- Needed: a diagonal that stops a squat rack's tall upright from bending backward when the bar is racked hard.
- Datum: the corner where the upright's rear face meets the runner's top. Both are 50 mm square tubes, and the part is welded to both.
- The runner ends 305 mm behind the corner.
- A horizontal M10 bolt, which holds the crossmember's flange, must pass sideways through the part 53 mm above and 184 mm behind the corner. Its welded-in sleeve is 16 mm in outside diameter.
- Load: 300 N rearward on the upright, 1,682 mm above the runner.
- It is powder coated and oven cured with the frame. 20,000 a year, indoors.

The knock makes 300 N x 1,682 mm = 505 Nm at the runner. A 45 degree brace whose centre line lands 237 mm from the corner works at a lever of about 185 mm from the upright's axis, so it carries some 2.7 kN. In 50 x 50 x 2 mm S235 tube that is about 9 MPa, even across the bolt hole. The section is chosen to match its neighbours' width for welding.

At 45 degrees both ends get the same mitre, which makes one saw setting. The long side is 385 mm and the foot ends 272 mm behind the corner, 33 mm short of the runner's end.

The centre line passes through the given bolt position, so the 16.2 mm sleeve hole sits in the middle of both side walls, 92 mm from mid-length. Welding closes both ends, so a 4 mm vent in the middle of the long side lets the air out.

The model, in FreeCAD:

```python
"""Brace, lying along y, with its origin at mid-length on its centre line.

+y runs down to the runner's end of it, and +z faces away from the corner.
BRACE_BOLT_Z counts from the runner's underside, 50 below the corner.
"""

from math import radians, sin
import FreeCAD as App
import Part
from FreeCAD import Vector

TUBE = 50
TUBE_R = 3
WALL = 2
VENT_D = 4  # lets the air out of closed tubes in welding and in the oven
BRACE_RISE = 272  # of its upper edge, at 45 degrees
BRACE_BOLT_Z = 103
SLEEVE_HOLE = 16.2
SIN45 = sin(radians(45))
BRACE_MID = BRACE_RISE - TUBE / 2 / SIN45  # its centre line's rise and run


def rounded_bar(size, radius, length):
    bar = Part.makeBox(size, length, size, Vector(-size / 2, -length / 2, -size / 2))
    long_edges = [e for e in bar.Edges if abs(e.tangentAt(e.FirstParameter).y) > 0.9]
    return bar.makeFillet(radius, long_edges)


def square_tube(size, wall, length):
    bore = rounded_bar(size - 2 * wall, TUBE_R - wall, length)
    return rounded_bar(size, TUBE_R, length).cut(bore)


def vented_tube(size, wall, length):
    vent = Part.makeCylinder(VENT_D / 2, size)
    return square_tube(size, wall, length).cut(vent)


BRACE_L = BRACE_MID / SIN45  # along its centre line
BRACE_HOLE = BRACE_L / 2 - (BRACE_BOLT_Z - TUBE) / SIN45

# side view between the two 45 degree end cuts, longest at the top
side = Part.makePolygon([
    Vector(-TUBE, -BRACE_L / 2 + TUBE, -TUBE),
    Vector(-TUBE, BRACE_L / 2 - TUBE, -TUBE),
    Vector(-TUBE, BRACE_L / 2 + TUBE, TUBE),
    Vector(-TUBE, -BRACE_L / 2 - TUBE, TUBE),
    Vector(-TUBE, -BRACE_L / 2 + TUBE, -TUBE),
])
mitres = Part.Face(side).extrude(Vector(2 * TUBE, 0, 0))

bolt_hole = Part.makeCylinder(
    SLEEVE_HOLE / 2, 2 * TUBE, Vector(-TUBE, BRACE_HOLE, 0), Vector(1, 0, 0)
)

brace = vented_tube(TUBE, WALL, BRACE_L + 2 * TUBE).common(mitres).cut(bolt_hole)

result = brace
Part.show(result)
```
